Thin rugs get sucked up into a vacuum robot's spinning roller. Two of these parts, 50 mm apart, bridge the suction mouth and hold the rug down. Datum: the floor-side face of the plastic frame round the mouth.

- The mouth is 33.5 mm wide, front to rear, and 150 mm long.
- The frame is 2 mm thick and may be drilled. Ahead of the mouth its face slopes back: 3 mm from the edge it lies 0.6 mm behind the datum, and the frame is 1.4 mm thick. At the rear edge another part lies 3 mm behind the datum face.
- A rubber scraper is clamped between the frame and that part, and its lip reaches out past the frame. It has slots 1.4 mm wide where this part crosses.
- The frame floats. The floor is 7 mm away when it is up, and about 2 mm at the rear edge when it rides low on a hard floor.
- The roller's rubber blades reach out past the frame. They have slots 3.2 mm wide where this part crosses.
- Suction up to 2,500 Pa pulls the rug against it.
- Wet dirt and grit; no sharp ends.
- 120,000 a year.

The slots set the thickness: a 1 mm wire leaves 1.1 mm on each side in the blades, and 0.2 mm in the scraper, which doesn't move against it.

Is that strong enough? Each wire carries its share of the rug, 2,500 Pa × 50 × 33.5 mm = 4.2 N. Resting on the mouth's edges it sees 4.2 × 33.5 / 8 = 17.6 N mm, or about 180 MPa. Drawn 304 stainless wire takes that, and doesn't rust in wet dirt.

The shape is a plain staple with two bends and legs 38.5 mm apart. They stand 2 and 3 mm outside the mouth's edges, in drilled holes, where they are glued. The leg tips end 2.8 mm behind the face, so they pass right through the frame and stop short of the part at the rear. The bends, 1.2 mm in radius at the wire's middle, leave only round surfaces toward the rug, 1.1 mm proud.

The rear bend starts 0.6 mm below the face. In a straight 1.06 mm hole its inside would cut 0.3 mm into the rim, and the wire would stand about 0.4 mm too high, so the frame's designer is asked for a 90° countersink on that hole, 2 mm wide at the face.

The front leg's end stands bare 0.8 mm behind the frame, where a sharp edge would scratch whoever cleans the roller. So the cut wires are tumbled before they are bent, until the edges of their ends are rounded by 0.2 mm.

CAD program (CadQuery, mm):

```python
"""Guard wire. The frame's floor-side face lies at z = GUARD_Z, and the mouth runs from y = -39.5 to -6; z points to the floor, y to the front."""

import cadquery as cq

WIRE_D = 1
WIRE_Y = (-41.5, -3)
GUARD_Z = 89
WIRE_Z, WIRE_BEND, WIRE_LEG = GUARD_Z + 0.6, 1.2, 3.4
END_ROUND = 0.2  # by tumbling, before the wire is bent

(y0, y1), r = WIRE_Y, WIRE_BEND
middle = (
    cq.Workplane("YZ")
    .moveTo(y0, WIRE_Z - WIRE_LEG)
    .lineTo(y0, WIRE_Z - r)
    .tangentArcPoint((r, r))
    .lineTo(y1 - r, WIRE_Z)
    .tangentArcPoint((r, -r))
    .lineTo(y1, WIRE_Z - WIRE_LEG)
)
wire = (
    cq.Workplane("XY", origin=(0, y0, WIRE_Z - WIRE_LEG))
    .circle(WIRE_D / 2)
    .sweep(middle)
    .faces("%PLANE")
    .edges()
    .fillet(END_ROUND)
)

result = wire
```
